Each front wheel of a robotic mower hangs from the chassis on a sprung arm with a link below it. This part is the pivot at the chassis end, the same for arm and link.

- It passes through two chassis cheeks with 8.1 mm holes. The cheeks taper: their inner faces are 51 mm apart at the arm and 51.6 mm at the link, their outer faces 58.1 and 57.4 mm.
- Between them turns a hub with a bore of 8.02 to 8.04 mm, which swings 15° in all.
- Load: up to 400 N across the pin, in either direction, when the wheel is driven at peak torque.
- Free room beyond the cheeks: 11 mm on the wheel side, 10 mm on the other.
- It goes in from the wheel side before the wheel is fitted, must not work out, and must come out again for service, with the wheel off.
- Wet grass, soil and fertiliser.
- 80,000 a year.

The worst case is all 400 N at mid-span. Between cheek centres 54.5 mm apart that bends the pin with 400 x 54.5 / 4 = 5.5 N·m, or 110 MPa in a 7.96 mm shank. Stainless 304 carries that and doesn't rust in wet grass.

At 80,000 a year the pin is cold-headed, with the groove rolled in, so almost nothing is cut away. The head is 12 mm across and 2 mm thick, which bears well round an 8.1 mm hole and uses little of the room beside the wheel.

A groove 7 mm in diameter starts 58.8 mm from the head and takes a standard E-clip. The clip must be ordered in stainless steel too, because the usual spring steel would rust here and in time let the pin work out. That leaves 0.7 mm of end play at the arm and 1.4 mm at the link, so the clip slips in without force and the pin can be drawn again. The shank runs on for 3 mm from the groove's near edge, and its end is chamfered to find the far hole.

The part in FreeCAD (millimetres):

```python
"""Swing pin."""

import math
import FreeCAD as App
import Part
from FreeCAD import Vector

PIVOT_PIN = 8
SWING_CHEEKS = (131.5, 182.5)
SWING_GRIP = SWING_CHEEKS[1] - SWING_CHEEKS[0] + 7.8
E_CLIPS = {6: (5, 11, 0.7), 8: (7, 14, 0.9)}  # DIN 6799 for a pin's diameter: groove, outside, thickness

d = PIVOT_PIN
grip = SWING_GRIP

r, (groove, _, thick) = d / 2 - 0.02, E_CLIPS[d]

# Half section in the XZ plane, with the head's top edge rounded
rounding = 0.5
middle = rounding * math.sqrt(0.5)
points = [
    (r + 2, 2 - rounding),
    (r + 2, 0),
    (r, 0),
    (r, -grip),
    (groove / 2, -grip),
    (groove / 2, -grip - thick - 0.05),
    (r, -grip - thick - 0.05),
    (r, -grip - 2.4),
    (r - 0.6, -grip - 3),
    (0, -grip - 3),
    (0, 2),
    (r + 2 - rounding, 2),
]
corners = [Vector(x, 0, z) for x, z in points]
arc = Part.Arc(
    corners[-1],
    Vector(r + 2 - rounding + middle, 0, 2 - rounding + middle),
    corners[0],
)
profile = Part.Wire(Part.makePolygon(corners).Edges + [arc.toShape()])
pin = Part.Face(profile).revolve(Vector(0, 0, 0), Vector(0, 0, 1), 360)

result = pin
Part.show(result)
```
